A roller bearing's inner ring is driven 0.75 mm up a 1:12 taper on a lathe spindle. A spacer between the ring and a shaft shoulder decides where it stops, and so sets the rollers' clearance. That spacer is your part.

From the shoulder, 93.5 mm across, toward the tail: the shaft is 88.46 mm up to 10.5, then tapers from a crest of 88.02 mm. The spacer goes on over that taper. The ring's face comes to rest at about 13; the fitter gauges the exact figure on every unit. A lock nut presses the ring against the spacer for good.

The ring's face is 102 mm across, and its cage begins 1.7 mm further back, at 105 mm diameter. A fixed cap with a 119 mm throat surrounds 3 to 13; the grease must stay behind it, without rubbing at 4,500 rpm. The ring must come off again with a puller, for which 8 mm are free ahead of the shoulder. 400 a year.

The width is the working dimension. On a 1:12 taper, 0.01 of width changes the ring's fit by only 0.0008, so grinding the spacer sets the clearance finely. It is turned from 100Cr6 tube with 0.45 of stock on each face, hardened so that the faces stay flat under the nut, and ground to the gauged size, nominally 13.

The 88.5 bore passes the taper's crest with 0.48 to spare, yet fits the shaft's collar within 0.04.

A rim of 118 leaves 0.5 inside the cap's throat, which keeps the grease in without contact. It also stands 12 mm above the shoulder, so a puller can hook behind it and push the bearing ring off its taper.

The last 3 mm are cut down to 100. That leaves a pocket for grease, 4.7 mm long, ahead of the cage. The corner has a 1 mm radius.

CAD program (FreeCAD, mm):

```python
"""Rear stop spacer. Its rim closes the cap's throat, and takes the puller that draws the inner ring off its taper."""

import FreeCAD as App
import Part
from FreeCAD import Vector

RING_EDGE = 0.4
RELIEF_R = 1
SEAL_GAP = 0.5
REAR_STOP_X = 284
REAR_ROLLER_X = 297
REAR_STOP_BORE, REAR_LAND_D, REAR_OUTER_LAND_D = 88.5, 100, 119  # the stop spacer's bore passes over the taper's crest


def band(inner, outer, z, width):
    """Groove or ring that is centred on z."""
    base = Vector(0, 0, z - width / 2)
    return Part.makeCylinder(outer / 2, width, base).cut(Part.makeCylinder(inner / 2, width, base))


def plain_ring(bore, outside, length):
    ring = band(bore, outside, length / 2, length)
    return ring.makeChamfer(RING_EDGE, [e for e in ring.Edges if isinstance(e.Curve, Part.Circle)])


length = REAR_ROLLER_X - REAR_STOP_X
groove_width = 6
ring = plain_ring(REAR_STOP_BORE, REAR_OUTER_LAND_D - 2 * SEAL_GAP, length)
ring = ring.cut(band(REAR_LAND_D, REAR_OUTER_LAND_D, length, groove_width))  # clears the cage and holds grease

# inner corner at the floor of the groove
corner = [
    e for e in ring.Edges
    if isinstance(e.Curve, Part.Circle)
    and abs(e.Curve.Radius - REAR_LAND_D / 2) < 1e-4
    and abs(e.CenterOfMass.z - (length - groove_width / 2)) < 1e-4
]
result = ring.makeFillet(RELIEF_R, corner)
Part.show(result)
```
